At the end of each of a drone's four stems, two folding booms branch off. Design the lower half of that joint; 800 a year.

Datum: the branching point on the stem's axis, x outward; the seam lies at axis height. The stem, a 40 mm carbon tube, ends at x = −6 and has a 3.2 mm upright hole at x = −25. The upper half has M3 clearance holes at (−34, ±27.5), (−16, ±27.5) and (52, 0), and 4 mm dowel holes at (−25, ±27.5).

Hinge pins, 6 mm, stand at (26, ±21.9). Boom ends turn on them: 36 mm round, flattened to 15.8 mm either side of the seam, bush flanges included. They open to ±40° and fold inward by 98.5° (left) and 76° (right), to a stop each way. Round each bush flange lies a rubber washer, 18 mm across and 1.5 mm thick, from 14.8 mm off the seam; squeezed to 1.2 mm, a pair holds a boom at any angle. A locking sleeve, 41.2 mm bore, comes up along each boom to 60 mm from the datum.

A rotor lifts 52 N, 493 mm beyond each pin. Leads pass from stem to booms.

Splitting the joint at the seam opens every hollow to a cutter, so this half is milled from 6061.

The stem lies 40 mm deep in a half-round bore with 0.1 mm of glue play, and a bolt goes through its cross hole. Flanges 6 mm thick carry four M3 threads. Two 4 mm dowels are pressed in between them; they take the shear and keep the hinge-pin holes in line with the upper half.

The cheek's inner face stands 16 mm from the seam, 0.2 mm clear of the bush flanges, and squeezes the rubber washers to 1.2 mm. It is 4.5 mm thick at the pins and pocketed to 2 mm in the middle.

A wall in the crotch butts on the upper half, spaces the cheeks and takes the fifth screw. Its flanks stop the opened booms. The front of the socket is cut at two different slants, one for each folding angle, and stops the folded ones.

Two horns, 12 mm long on a 41 mm circle, enter the locking sleeves, which seat on the shoulders behind them.

The model, in build123d:

```python
"""Tapped fork half."""

import functools
import math
from build123d import *

FORK_R = 414  # centre to the point where a stem forks
FORK_ANGLE = 40  # each boom off its stem
TAPPED = {3: 2.5, 4: 3.3}
BOLT_HOLE = 3.2
STEM_D = 40
STEM_TO = 408
FORK_SOCKET, FORK_RING, FORK_BEAD, FORK_BEAD_W = 46, 22.8, 24.5, 4
FORK_FLARE = ((-20, FORK_RING), (-5, 29.5), (5, 39.5))  # x and radius where the socket widens into the cheeks
FORK_HALF, FORK_FLANGE_T, FORK_FLANGE_FROM, FORK_FRONT = 31.5, 6, -36.5, 3
FORK_SCREW_X, FORK_SCREW_Y, FORK_BOLT_X, FORK_BOLT_SEAT, FORK_SEAT_W = (-34, -16), 27.5, -25, 22.4, 10
FORK_DOWEL_D = 4
FORK_DOWEL_FIT = 0.02
FORK_COVE = 3
FORK_WAY = 31
STOP_FROM, STOP_TIP, STOP_SCREW_X, STOP_THREAD, STOP_PLAY = 56, 47, 52, 8.5, 0.04  # the wall in the crotch
CHEEK_Z, CHEEK_TOP, CHEEK_HALF, CHEEK_INNER, CHEEK_RIM, FORK_BOSS = 16, 23, 15, 20, 2.5, 20.5
CHEEK_WELL, CHEEK_WELL_X, CHEEK_WELL_Z, POCKET_R = (48, 26), 31.5, 18, 5.5
PIVOT_S, SLEEVE_S, HORN_L, HORN_D, HORN_HALF, HORN_LEAD_IN = 34, 60, 12, 41, 11, 0.6  # along the boom
FOLDS = {1: 98.5, -1: 76}  # a left boom folds in along a side of the body, and the right boom of the next fork closes outside that one's motor
PIN_D = 6
ROOT_D = 36
GLUE_PLAY = 0.1
FORK_BORE_TO = STEM_TO - FORK_R + FORK_COVE
LOW = (Align.CENTER, Align.CENTER, Align.MIN)


def turned_by(point, angle):
    """A point of the plan, turned about the origin."""
    c, s = math.cos(math.radians(angle)), math.sin(math.radians(angle))
    return (point[0] * c - point[1] * s, point[0] * s + point[1] * c)


def outline(corners, plane=Plane.XY):
    """A face through corners (u, v) or (u, v, radius)."""
    if sum(a[0] * b[1] - a[1] * b[0] for a, b in zip(corners, [*corners[1:], corners[0]])) < 0:
        corners = corners[::-1]
    with BuildSketch(plane) as sketch:
        with BuildLine():
            Polyline(*[c[:2] for c in corners], close=True)
        make_face()
        for c in corners:
            if len(c) > 2 and c[2]:
                fillet(sketch.vertices().sort_by_distance((c[0], c[1], 0))[0], c[2])
    return sketch.sketch.face()


def rod(start, way, length, d):
    return Solid.make_cylinder(d / 2, length, Plane(start, z_dir=way))


def tapped_hole(start, way, size, depth):
    """A blind thread at its major diameter, with the drilled hole and its point beyond."""
    r, core, drilled = size / 2, TAPPED[size] / 2, depth + size * 2 / 3
    section = outline([(0, 0), (r, 0), (r, depth), (core, depth), (core, drilled), (0, drilled + core * math.tan(math.radians(31)))], Plane.XZ)
    return Solid.revolve(section, 360, Axis.Z).moved(Plane(start, z_dir=way).location)


def both_sides(half):
    """All corners of an outline that is symmetric about X, from those on its left."""
    return [*half, *[(c[0], -c[1], *c[2:]) for c in reversed(half)]]


def on_boom(along, across):
    """A point beside the left boom, in the fork's plan."""
    return turned_by((along, across), FORK_ANGLE)


def cheek_corners(inset):
    """The left edge of the cheek: from its waist, round the pin, to the shoulders that the sleeve bears on."""
    half, side, end, a = FORK_HALF - inset, CHEEK_HALF - inset, SLEEVE_S - inset, math.radians(FORK_ANGLE)
    front = on_boom(SLEEVE_S, -CHEEK_INNER)[0] - inset
    return [(*on_boom((half - side * math.cos(a)) / math.sin(a), side), POCKET_R + inset), on_boom(end, side), (front, (end - front * math.cos(a)) / math.sin(a))]


@functools.cache
def fork_sketches():
    """Its plan without the horns, a horn along X, the wall in the crotch, and the two pockets in the cheek."""
    tip, barrel = SLEEVE_S + HORN_L, ROOT_D / 2 + STOP_PLAY
    plan = outline(both_sides([(-FORK_SOCKET, FORK_BEAD + 0.5), (FORK_FLANGE_FROM, FORK_HALF, 3), *cheek_corners(0)]))
    horn = outline(both_sides([(SLEEVE_S - 2, HORN_HALF), (tip, HORN_HALF, 4)]))
    wall = outline([(STOP_TIP, 0, 4), *both_sides([on_boom(STOP_FROM, -barrel), on_boom(SLEEVE_S, -barrel), on_boom(SLEEVE_S, -CHEEK_INNER)])])
    waist, *shoulder = cheek_corners(CHEEK_RIM)
    pocket = outline(both_sides([(FORK_FLARE[-1][0], FORK_HALF - CHEEK_RIM, POCKET_R), waist, *[(*c, POCKET_R) for c in shoulder]]))
    with BuildSketch() as well:
        with Locations((CHEEK_WELL_X, 0)):
            RectangleRounded(*CHEEK_WELL, POCKET_R)
    return plan, horn, wall, pocket, well.sketch.face()


def fork_profile():
    """Radius along the socket: the bead at its mouth, its ring and its flare."""
    return [(-FORK_SOCKET, FORK_BEAD), (FORK_BEAD_W - FORK_SOCKET, FORK_BEAD), (2 * FORK_BEAD_W - FORK_SOCKET, FORK_RING), *FORK_FLARE]


def horn_profile():
    return [(SLEEVE_S - 2, HORN_D / 2), (SLEEVE_S + HORN_L - 3, HORN_D / 2), (SLEEVE_S + HORN_L + 1, HORN_D / 2 - 1)]


def fork_front(hand):
    """The socket's front, from left to right. Its slanted ends stop the folded booms; hand is -1 for the half that lies turned over."""
    corners = []
    for side in (1, -1):
        angle = FORK_ANGLE + FOLDS[side * hand]
        start, along = Vector(on_boom(PIVOT_S, 0)) + Vector(turned_by((0, ROOT_D / 2 + STOP_PLAY), angle)), Vector(turned_by((1, 0), angle))
        ends = [start + along * (FORK_HALF + 10 - start.Y) / along.Y, start + along * (FORK_FRONT - start.X) / along.X]
        corners += [(p.X, side * p.Y) for p in ends[::side]]
    return corners


def hinge_pins():
    return both_sides([on_boom(PIVOT_S, 0)])


def fork_screws():
    return both_sides([(x, FORK_SCREW_Y) for x in FORK_SCREW_X])


def fork_dowels():
    return both_sides([(sum(FORK_SCREW_X) / 2, FORK_SCREW_Y)])


@functools.cache
def fork_body(hand):
    """Half a fork above its seam. The halves butt at the flanges and in the crotch, which spaces the cheeks; the stem is glued between them."""
    plan, horn_plan, wall, pocket, well = fork_sketches()
    bore, tip, front, far = (STEM_D + GLUE_PLAY) / 2, SLEEVE_S + HORN_L, fork_front(hand), 80
    with BuildPart() as horn:
        revolve(outline([(horn_profile()[0][0], 0), *horn_profile(), (horn_profile()[-1][0], 0)]), Axis.X)
        extrude(Pos(0, 0, CHEEK_Z) * horn_plan, amount=CHEEK_TOP - CHEEK_Z, dir=(0, 0, 1), mode=Mode.INTERSECT)
        extrude(outline([(tip - HORN_LEAD_IN, CHEEK_Z), (tip, CHEEK_Z), (tip, CHEEK_Z + HORN_LEAD_IN)], Plane.XZ), amount=HORN_HALF, both=True, mode=Mode.SUBTRACT)
    with BuildPart() as fork:
        revolve(outline([(-FORK_SOCKET, 0), *fork_profile(), (FORK_FLARE[-1][0], far), (far, far), (far, 0)]), Axis.X)
        extrude(plan, amount=far, dir=(0, 0, 1), mode=Mode.INTERSECT)
        with Locations((FORK_FLARE[0][0], 0, CHEEK_TOP)):
            Box(2 * far, 2 * far, far, align=(Align.MIN, Align.CENTER, Align.MIN), mode=Mode.SUBTRACT)
        extrude(plan, amount=FORK_FLANGE_T, dir=(0, 0, 1))
        extrude(outline([(front[0][0], far), *front, (front[-1][0], -far), (far, -far), (far, far)]), amount=CHEEK_Z, dir=(0, 0, 1), mode=Mode.SUBTRACT)
        extrude(wall, amount=CHEEK_Z, dir=(0, 0, 1))
        add([horn.part.rotate(Axis.Z, s * FORK_ANGLE) for s in (1, -1)])
        for shape, floor in ((pocket, FORK_BOSS), (well, CHEEK_WELL_Z)):
            extrude(Pos(0, 0, floor) * shape, amount=CHEEK_TOP, dir=(0, 0, 1), mode=Mode.SUBTRACT)
        with Locations((FORK_BOLT_X, 0, FORK_BOLT_SEAT)):
            Box(FORK_SEAT_W, FORK_HALF, 5, align=LOW, mode=Mode.SUBTRACT)
        revolve(outline([(-far, 0), (-far, bore), (FORK_BORE_TO, bore, FORK_COVE), (FORK_BORE_TO, FORK_WAY / 2), (FORK_FRONT, FORK_WAY / 2), (FORK_FRONT, 0)]), Axis.X, mode=Mode.SUBTRACT)
        add([rod((x, y, 0), (0, 0, 1), far, PIN_D) for x, y in hinge_pins()] + [rod((FORK_BOLT_X, 0, 0), (0, 0, 1), far, BOLT_HOLE)], mode=Mode.SUBTRACT)
    return fork.part


@functools.cache
def make_tapped_fork_half():
    """The lower half, seam down; two dowels are pressed into it and keep the holes for the hinge pins in line."""
    with BuildPart() as fork:
        add(fork_body(-1))
        add([rod((x, y, 0), (0, 0, 1), FORK_FLANGE_T, 3) for x, y in fork_screws()] + [tapped_hole((STOP_SCREW_X, 0, 0), (0, 0, 1), 3, STOP_THREAD)], mode=Mode.SUBTRACT)
        add([rod((x, y, 0), (0, 0, 1), FORK_FLANGE_T, FORK_DOWEL_D - FORK_DOWEL_FIT) for x, y in fork_dowels()], mode=Mode.SUBTRACT)
    return fork.part


result = make_tapped_fork_half()
```
